- A robot joint is held without power by this pin, which rises 2 mm and stops a three-armed star on the motor shaft.
- Datum: top face of the bearing shield, with the pin down.
- Below: a 4 mm guide hole through the 8 mm shield. Its top 3.5 mm is widened to 6.4 mm for a spring of 5.2 mm bore, which lifts the pin. The motor's windings begin 1 mm under the shield, right below the hole, and must not be touched.
- The star lies from 2.5 to 3.5 mm up. Its tips pass 2.5 mm from the pin's axis. They must pass freely when the pin is down, and be caught when it is up.
- Above: a 4.1 mm bore from 15 to 19.7 mm, then the solenoid plunger's socket, 4.04 mm across, from 20 to 25 mm.
- Load: a blow of about 0.17 J at full speed, then up to 95 N sideways.
- 18,000 a year. Dry, enclosed.

The pin must pass the star to reach the plunger above, so a collar does the catching. The 4 mm shank stays 0.5 mm outside the tips. A collar of 8.5 mm reaches 1.75 mm under them. It is 2 mm thick, so it lies 0.5 mm below the star when down, and covers the star's full thickness when up. It is also the spring's seat.

The steady 95 N bends the shank to only about 60 MPa, but the blow is far harder; I estimate some 900 MPa, still to be tested. So the pin is 42CrMo4, hardened to about 50 HRC, with 0.6 mm fillets on both sides of the collar.

At 18,000 a year the collar is upset from wire in two blows, which wastes no bar. The pin is then hardened and ground into the fillets. The lower end is 3.9 mm for free sliding, and long enough to keep 3 mm in the guide when raised. When down, it ends 0.5 mm above the windings. The upper end is bonded into the plunger.

CAD program (CadQuery, mm):

```python
"""Brake pin."""

import cadquery as cq

EDGE = 0.3
SHIELD = 8
PIN_D = 4
PIN_COLLAR_D = 8.5
PIN_COLLAR = 2
PIN_FILLET = 0.6
PIN_TOP = 25


def make_brake_pin():
    pin = (
        cq.Workplane("XY", origin=(0, 0, -SHIELD - 0.5))
        .circle((PIN_D - 0.1) / 2)
        .extrude(SHIELD + 0.5)
        .faces("<Z")
        .edges()
        .chamfer(EDGE)
    )
    collar = (
        cq.Workplane("XY")
        .circle(PIN_COLLAR_D / 2)
        .extrude(PIN_COLLAR)
        .faces(">Z")
        .edges()
        .chamfer(EDGE)
    )
    top = (
        cq.Workplane("XY", origin=(0, 0, PIN_COLLAR))
        .circle(PIN_D / 2)
        .extrude(PIN_TOP - PIN_COLLAR)
        .faces(">Z")
        .edges()
        .chamfer(EDGE)
    )

    # the two corners where the pin meets the collar
    reach = PIN_D / 2 + 0.5
    corners = cq.selectors.BoxSelector(
        (-reach, -reach, -0.5), (reach, reach, PIN_COLLAR + 0.5), boundingbox=True
    )
    return pin.union(collar).union(top).edges(corners).fillet(PIN_FILLET)


result = make_brake_pin()
```
